On top of a servo motor, a box leads the power wires from the winding to a receptacle. Datum is the middle of four M3 threads in the flat housing top, 16 mm along and 16.5 mm across from it. The wires rise 2 mm behind the datum; an earth screw 10.3 mm ahead and, seen from behind, 4.5 mm to the left stands 3.5 mm high. The receptacle faces the shaft end with its axis 34.5 mm up and its flange 25.5 mm ahead. It has a 41.3 mm square flange, M3 screws 31.8 mm square and a 30 mm tail; an O-ring of 1.5 mm cord seals it. Crimped contacts are pushed in from behind, past a loop of spare wire, and the back is then closed by a lid with four M2.5 screws. A 1.5 mm gasket under the box should close to 1.2 mm. The box may stand 75 mm high. IP65, 2,000 a year.

The contacts go in from behind, so the whole back is open. That also suits pressure die casting in A380: one slide draws rearward and forms the wiring room and receptacle hole, another draws downward and forms the wires' opening. The die parts along the middle, with 1° draft and walls of about 2.5 mm.

The box is 41 mm wide. At the front, a pad stands 0.5 mm proud on the sides and top and supports the receptacle's flange. A recess in it takes the O-ring.

The front two fixing screws lie under the box's body, just behind that pad. A scoop in each side uncovers them for a ball-ended key and keeps them outside the sealed room.

Four feet at the corners, 1.2 mm high, stand on the housing round the screws. They stop the gasket's squeeze at a fifth however hard the screws are tightened. Underside, front and back are milled, because an as-cast face with draft would not seal evenly. The box ends about 55 mm above the housing.

The model, in FreeCAD:

```python
"""Power box. z = 0 is its underside, which lies 1.2 above the datum on the housing top; x points to the rear and z up."""

import math
import FreeCAD as App
import Part
from FreeCAD import Vector

DIE_DRAFT, DIE_STOCK = 1, 0.7  # the body's draft outside, in degrees (what the two slides form has 1.5); the stock on its front and back
SLIDE_DRAFT = 1.5
SQUEEZE = 0.8  # flat gaskets close to this share of their thickness, and then metal meets metal
CLEAR = {2.5: 2.7, 3: 3.4, 4: 4.5, 5: 5.5, 6: 6.6}  # clearance holes
PITCH = {2.5: 0.45, 3: 0.5, 4: 0.7, 5: 0.8, 6: 1, 8: 1.25}
TAP_DRILL = {2.5: 2.05, 3: 2.5, 4: 3.3, 5: 4.2, 6: 5, 8: 6.8}
DRILL_ON = 2  # pitches of drilled hole under a blind thread
POINT = 140  # drill point
HOUSING = 139
BOX_WIDE = 41
BOX_HIGH = 53.2
BOX_ROUND = 3.5
BASE_LONG, BASE_THICK, BOX_SCREW_X, BOX_SCREW_Y = 40, 6.5, 16, 16.5
BOX_FACE, BOX_PAD_BACK, BOX_NECK, BOX_BACK, BOX_PAD_BOTTOM = -25.5, -19.5, -18.5, 8.7, 13
BOX_PAD_PROUD, BASE_ROUND = 0.5, 1.5
SCOOP_END, SCOOP_Y, SCOOP_KNEE, SCOOP_TOP = -10, 13, 20.4, 29.4
BOX_WALL, BOX_FLOOR, BOX_BOSS_Y, BOX_ROOM_STEPS, BASE_STOCK = 2.5, 10, 13.5, (-7.5, -16, -22), 0.3
BOX_OPENING = ((-14.8, 9.5), (-6.5, 9.5), (-6.5, 12), (5.7, 12))  # half of it
BOX_POCKETS = ((((-7, 17.3), (6.5, 17.3)), 7), (((-9.5, 17.8), (11.3, 17.8), (11.3, 12.3), (16.8, 12.3)), 3.8))  # half outline, height
LID_SCREW = 2.5
LID_SCREW_Y = 17
LID_SCREW_Z = (12.8, 49.3)
LID_BOSS = 2.6
GASKET = 1.5
BOX_FOOT = 2.3
FOOT_HIGH = SQUEEZE * GASKET
BOX_BASE_Z = HOUSING / 2 + FOOT_HIGH
POWER_Z = 104 - BOX_BASE_Z
SMALL_THREAD_DEEP = 7
POWER_HOLES = 31.8
POWER_TAIL = 30
THIN_GROOVE_DEEP = 1.15
POWER_RECESS = 34.4


def square_of(x, y):
    return [(x, y), (-x, y), (-x, -y), (x, -y)]


def lean(depth, angle):
    return depth * math.tan(math.radians(angle))


BOX_SCREW_PLACES = square_of(BOX_SCREW_X, BOX_SCREW_Y)
POWER_SCREW_PLACES = square_of(POWER_HOLES / 2, POWER_HOLES / 2)
LID_SCREW_PLACES = [(side * LID_SCREW_Y, z) for z in LID_SCREW_Z for side in (1, -1)]


def corners(points):
    """The corners of a counterclockwise polygon, each with the directions into it and out of it."""
    points = [Vector(x, y, 0) for x, y in points]
    return [(at, (at - before).normalize(), (after - at).normalize())
            for before, at, after in zip(points[-1:] + points[:-1], points, points[1:] + points[:1])]


def inset(points, by):
    """A counterclockwise polygon with all its sides moved inward."""
    moved = [at + Vector(0, 0, 1).cross(a + b) * (by / (1 + a.dot(b))) for at, a, b in corners(points)]
    return [(p.x, p.y) for p in moved]


def outline(points, plane, radius, by=0):
    """A wire with rounded corners, moved inward; plane turns its two coordinates into a point in space."""
    arcs = []
    for at, a, b in corners(inset(points, by)):
        r = radius - math.copysign(by, a.cross(b).z)
        half_turn = a.getAngle(b) / 2
        reach = r * math.tan(half_turn)
        middle = at + (b - a).normalize() * (r / math.cos(half_turn) - r)
        arcs.append([plane(p.x, p.y) for p in (at - a * reach, middle, at + b * reach)])
    edges = []
    for last, arc in zip(arcs[-1:] + arcs[:-1], arcs):
        edges.append(Part.LineSegment(last[2], arc[0]).toShape())
        edges.append(Part.Arc(*arc).toShape())
    return Part.Wire(edges)


def flat_sided(near, far):
    """A solid between two polygons whose sides are parallel in pairs."""
    sides = zip(near, near[1:] + near[:1], far[1:] + far[:1], far)
    faces = [Part.Face(Part.makePolygon([*ring, ring[0]])) for ring in (near, far, *sides)]
    return Part.makeSolid(Part.Shell(faces))


def die_block(points, wide):
    """A polygon of (x, z) drawn out from y = 0 to y = wide, with the die's draft."""
    return flat_sided([Vector(x, 0, z) for x, z in points],
                      [Vector(x, wide, z) for x, z in inset(points, lean(wide, DIE_DRAFT))])


def nearest_edge(shape, x, y, z):
    point = Part.Vertex(x, y, z)
    return min(shape.Edges, key=lambda edge: edge.distToShape(point)[0])


def tapped(size, deep, place, out):
    """A blind tapped hole that goes in from place, against out, with the drilled hole under it."""
    core, floor = TAP_DRILL[size] / 2, deep + DRILL_ON * PITCH[size]
    thread = Part.makeCylinder(size / 2, deep + 1, place + out, -out)
    drilled = Part.makeCylinder(core, floor, place, -out)
    point = Part.makeCone(core, 0, lean(core, 90 - POINT / 2), place - out * floor, -out)
    return thread.multiFuse([drilled, point]).removeSplitter()


BOX_CAST_BACK = BOX_BACK + DIE_STOCK
BOX_ROOF, BOX_SIDE = BOX_HIGH - BOX_WALL - 0.3, BOX_WIDE / 2 - BOX_WALL
FOOT_X, FOOT_Y, BOX_CAST_UNDER = BOX_SCREW_X - BOX_FOOT, BOX_SCREW_Y - BOX_FOOT, -FOOT_HIGH - DIE_STOCK


def box_room(past=0):
    """What the slide from the rear forms: the wiring room in three steps, and the hole for the receptacle."""
    low, high = LID_SCREW_Z[0] + LID_BOSS, LID_SCREW_Z[1] - LID_BOSS
    boss, scoop, side, roof = LID_SCREW_Y - LID_BOSS, SCOOP_Y - BOX_WALL, BOX_SIDE - 0.5, BOX_ROOF - 0.5
    wide = [(boss, BOX_FLOOR), (boss, low), (BOX_SIDE, low), (BOX_SIDE, high), (BOX_BOSS_Y, high), (BOX_BOSS_Y, BOX_ROOF)]
    narrow = [(scoop, BOX_FLOOR + 0.5), (scoop, SCOOP_KNEE + 0.5), (side, SCOOP_TOP), (side, high - 0.5), (BOX_BOSS_Y - 0.5, high - 0.5), (BOX_BOSS_Y - 0.5, roof)]
    last = [(scoop - 0.3, BOX_PAD_BOTTOM + 3), *[(y - 0.3, z + math.copysign(0.3, POWER_Z - z)) for y, z in narrow[1:]]]
    room = []
    for half, start, end in zip((wide, narrow, last), (BOX_CAST_BACK, *BOX_ROOM_STEPS), BOX_ROOM_STEPS):
        whole = [*half, *[(-y, z) for y, z in reversed(half)]]
        room.append(Part.makeLoft([
            outline(whole, lambda y, z: Vector(start, y, z), 1.2),
            outline(whole, lambda y, z: Vector(end, y, z), 1.2, lean(start - end, SLIDE_DRAFT)),
        ], True, True))
    radius, deep = POWER_TAIL / 2 + 0.3, BOX_ROOM_STEPS[-1] - BOX_FACE + DIE_STOCK + past
    room.append(Part.makeCone(radius, radius - lean(deep, SLIDE_DRAFT), deep, Vector(BOX_ROOM_STEPS[-1], 0, POWER_Z), Vector(-1, 0, 0)))
    return room


def box_opening():
    """What the slide from below forms: the way for the leads, and the pockets that thin the base."""
    opening = []
    for half, top in ((BOX_OPENING, BOX_FLOOR + 1.3), *BOX_POCKETS):
        whole = [*[(x, -y) for x, y in half], *reversed(half)]
        opening.append(Part.makeLoft([
            outline(whole, lambda x, y: Vector(x, y, BOX_CAST_UNDER), 1),
            outline(whole, lambda x, y: Vector(x, y, top), 1, lean(top - BOX_CAST_UNDER, SLIDE_DRAFT)),
        ], True, True))
    return opening


def box_casting():
    """The die parts down the middle; one slide draws to the rear and one downward."""
    front, half = BOX_FACE - DIE_STOCK, BOX_WIDE / 2
    under, ledge = -FOOT_HIGH - BASE_STOCK - lean(half, DIE_DRAFT), BASE_THICK + BASE_STOCK + lean(half, DIE_DRAFT)
    side = [(-BASE_LONG / 2, under), (BASE_LONG / 2, under), (BASE_LONG / 2, ledge), (BOX_CAST_BACK, ledge), (BOX_CAST_BACK, BOX_HIGH),
            (front, BOX_HIGH), (front, BOX_PAD_BOTTOM), (BOX_NECK, BOX_PAD_BOTTOM), (BOX_NECK, BASE_THICK), (-BASE_LONG / 2, BASE_THICK)]
    casting = die_block(side, half)
    casting = casting.makeFillet(BOX_ROUND, [nearest_edge(casting, 0, half, BOX_HIGH), nearest_edge(casting, front + 3, half, BOX_PAD_BOTTOM)])
    casting = casting.makeFillet(BASE_ROUND, [nearest_edge(casting, way * BASE_LONG / 2, half, BASE_THICK / 2) for way in (1, -1)])
    # the receptacle's pad stands proud of the sides and the top
    top = BOX_HIGH + BOX_PAD_PROUD
    pad = die_block([(front, BOX_PAD_BOTTOM), (BOX_PAD_BACK, BOX_PAD_BOTTOM), (BOX_PAD_BACK, top), (front, top)], half + BOX_PAD_PROUD)
    pad = pad.makeFillet(BOX_ROUND, [nearest_edge(pad, front + 3, half + BOX_PAD_PROUD, z) for z in (BOX_PAD_BOTTOM, top)])
    casting = casting.fuse(pad).removeSplitter()
    # the scoop over the front screw
    scoop = flat_sided(*[
        [Vector(BOX_PAD_BACK + gap, y, BASE_THICK), Vector(SCOOP_END - gap, y, BASE_THICK), Vector(SCOOP_END - gap, y, high), Vector(BOX_PAD_BACK + gap, y, high)]
        for y, high, gap in ((SCOOP_Y, SCOOP_KNEE, lean(8, 2)), (half, SCOOP_TOP, 0))])
    casting = casting.cut(scoop)
    casting = casting.fuse(casting.mirror(Vector(0, 0, 0), Vector(0, 1, 0))).removeSplitter()
    for tool in (*box_room(1), *box_opening()):
        casting = casting.cut(tool)
    return casting


box = box_casting()

# the three sealing faces, the feet and the ledge behind are milled
milled = [(BOX_FACE, -FOOT_HIGH), (BASE_LONG, -FOOT_HIGH), (BASE_LONG, BASE_THICK), (BOX_BACK, BASE_THICK), (BOX_BACK, BOX_HIGH + 1), (BOX_FACE, BOX_HIGH + 1)]
milled = Part.Face(Part.makePolygon([Vector(x, -BOX_WIDE, z) for x, z in [*milled, milled[0]]]))
box = box.common(milled.extrude(Vector(0, 2 * BOX_WIDE, 0)))
for x, y in ((FOOT_X, BOX_WIDE), (BOX_WIDE, FOOT_Y)):
    box = box.cut(Part.makeBox(2 * x, 2 * y, FOOT_HIGH + 1, Vector(-x, -y, -FOOT_HIGH - 1)))

for x, y in BOX_SCREW_PLACES:
    box = box.cut(Part.makeCylinder(CLEAR[3] / 2, FOOT_HIGH + BASE_THICK + 2, Vector(x, y, -FOOT_HIGH - 1)))
# for the O-ring
box = box.cut(Part.makeCylinder(POWER_RECESS / 2, THIN_GROOVE_DEEP, Vector(BOX_FACE, 0, POWER_Z), Vector(1, 0, 0)))
for y, z in POWER_SCREW_PLACES[:2]:
    box = box.cut(tapped(3, SMALL_THREAD_DEEP, Vector(BOX_FACE, y, POWER_Z + z), Vector(-1, 0, 0)))
for y, z in POWER_SCREW_PLACES[2:]:
    box = box.cut(Part.makeCylinder(3 / 2, SMALL_THREAD_DEEP, Vector(BOX_FACE, y, POWER_Z + z), Vector(1, 0, 0)))
for y, z in LID_SCREW_PLACES:
    box = box.cut(tapped(LID_SCREW, SMALL_THREAD_DEEP, Vector(BOX_BACK, y, z), Vector(1, 0, 0)))

result = box.removeSplitter()
Part.show(result)
```
